- Job: close the channel in which eight leads run along the side of a motor housing and out at its rear.
- Datum: the housing's flat, 67 mm wide, and its rear edge.
- A step 59 mm ahead of the edge rises 9.9 mm from the flat and is 67.9 mm wide, both at its face. The cover must not stand out past it.
- The step's face has two M4 threads, 29.2 mm either side of the middle and 4.5 mm above the flat, running forward. A 0.5 mm gasket lies on this face.
- Inside, a lead clamp 35 mm wide and 7 mm high sits 9.5 mm from the rear edge.
- A rubber bush leaves at the rear on the middle line, its neck 12 x 7 mm. The cover should seal on it but take no pull.
- Exposed to splashes and knocks; the visible face matches a painted housing.
- 3,000 a year.

The screws point along the motor, so the cover needs a face square to its main opening. I die-cast it in A380 with one slide, which forms that seam face and cores both screw holes. It is then painted.

- The body is 47.4 mm wide and 9.8 mm high with 2.4 mm walls. That leaves 7.4 mm inside, 0.4 over the clamp.
- At the front it widens into ears, 67 mm across and 4.4 mm thick, for the two screws. The narrow body behind leaves room for their heads and the key. Ears of 68.4 mm would stand out past the step by about 0.2 mm on each side at the foot, which the brief forbids. At 67 mm they lie 0.45 mm inside it; the screws have 0.25 mm of play each way in their holes, which leaves 0.2 mm for the casting.
- The outlet is 11.6 x 6.3 mm, slightly smaller than the bush's neck, so it seals lightly and the clamp does the holding.
- A foot spreads 2 mm each side along the flat, which gives sealant a wider bed.
- The length is 58.6 mm, which squeezes the gasket from 0.5 to 0.4 mm.

The part in CadQuery (millimetres):

```python
"""Lead cover, lying on its open side: x across from the middle, y forward from the housing's rear edge, z away from its flat.

REAR, SEAM and COVER_TOP are heights from the motor's mounting face; FLAT_Y, COVER_Y and COVER_SCREW_Y are distances from its axis.
"""

import cadquery as cq
from math import radians, tan

DRAFT = 0.5
SHORT_DRAFT = 3
CLEAR = {3: 3.4, 4: 4.5, 5: 5.5, 8: 9}
REAR = -134
PAD_EDGE = 2.5
SEAM = -75
FLAT_Y = 47
GASKET_T, GASKET_SQUEEZE = 0.5, 0.1
COVER_W, COVER_EAR_T, COVER_EDGE, COVER_FOOT, COVER_SCREW_X, COVER_SCREW_Y = 47.4, 4.4, 1.5, 2, 29.2, 51.5
COVER_Y, COVER_EAR_W = 56.8, 67  # the ears stay inside the step's 67.9, even when the cover shifts on its screws
COVER_TOP = SEAM - GASKET_T + GASKET_SQUEEZE
COVER_WALL, OUTLET_W, OUTLET_H = 2.4, 11.6, 6.3  # the cover squeezes only the grommet's short neck


def lean(height, angle):
    return height * tan(radians(angle))


COVER_HOLES = [(-COVER_SCREW_X, -COVER_SCREW_Y), (COVER_SCREW_X, -COVER_SCREW_Y)]


def outline(points):
    """A sketch through (u, v) or (u, v, corner radius)."""
    corners = [p[:2] for p in points]
    sketch = cq.Sketch().polygon([*corners, corners[0]])
    for u, v, radius in (p for p in points if len(p) == 3):
        sketch.reset().vertices(cq.selectors.NearestToPointSelector((u, v, 0))).fillet(radius)
    return sketch.reset()


def rounded(width, height, radius, at=(0, 0)):
    return cq.Sketch().push([at]).rect(width, height).reset().vertices().fillet(radius).reset()


COVER_H, COVER_L = COVER_Y - FLAT_Y, COVER_TOP - REAR
COVER_ROOM_H = COVER_H - COVER_WALL
EAR_SECTION = [(-COVER_EAR_W / 2, 0), (COVER_EAR_W / 2, 0), (COVER_EAR_W / 2 - 0.2, COVER_H, PAD_EDGE - 0.5), (0.2 - COVER_EAR_W / 2, COVER_H, PAD_EDGE - 0.5)]


def cover_skin():
    side, foot, ear, seat = COVER_W / 2, COVER_W / 2 + COVER_FOOT, COVER_EAR_W / 2 + 0.2, COVER_L - COVER_EAR_T - 0.04
    flank = [(foot, 0), (foot - 0.05, 0.8), (side + 0.1, 1, COVER_FOOT - 0.3), (side - 0.2, COVER_H, COVER_EDGE)]
    ear_plan = outline([(-ear, seat, 2), (ear, seat, 2), (ear, COVER_L + 2), (-ear, COVER_L + 2)])
    ears = (
        cq.Workplane("XZ")
        .placeSketch(outline(EAR_SECTION))
        .extrude(-COVER_L)
        .intersect(cq.Workplane("XY").placeSketch(ear_plan).extrude(COVER_H, taper=DRAFT))
    )
    skin_plan = rounded(2 * foot + 0.2, 2 * COVER_L, COVER_FOOT + 2, (0, COVER_L))
    return (
        cq.Workplane("XZ")
        .placeSketch(outline([*flank, *[(-p[0], *p[1:]) for p in flank[::-1]]]))
        .extrude(-(COVER_L - 1))
        .intersect(cq.Workplane("XY").placeSketch(skin_plan).extrude(COVER_H, taper=1))
        .union(ears)
    )


def cover_room():
    """The lead duct and its outlet."""
    outlet = cq.Workplane("XY").placeSketch(rounded(OUTLET_W, 12, 1, (0, 2))).extrude(OUTLET_H, taper=SHORT_DRAFT)
    return (
        cq.Workplane("XY")
        .placeSketch(rounded(COVER_W - 2 * COVER_WALL, COVER_L + 5, 2, (0, COVER_WALL + (COVER_L + 5) / 2)))
        .extrude(COVER_ROOM_H, taper=SHORT_DRAFT)
        .faces(">Z")
        .edges()
        .fillet(1)
        .union(outlet)
    )


def cover_holes():
    """The screw holes, cored from the seam."""
    depth = COVER_EAR_T + 0.2
    return (
        cq.Workplane("XZ", origin=(0, COVER_L, 0))
        .pushPoints([(x, -y - FLAT_Y) for x, y in COVER_HOLES])
        .circle(CLEAR[4] / 2 + lean(depth, SHORT_DRAFT))
        .extrude(depth, taper=SHORT_DRAFT)
    )


result = cover_skin().cut(cover_room()).cut(cover_holes())
```
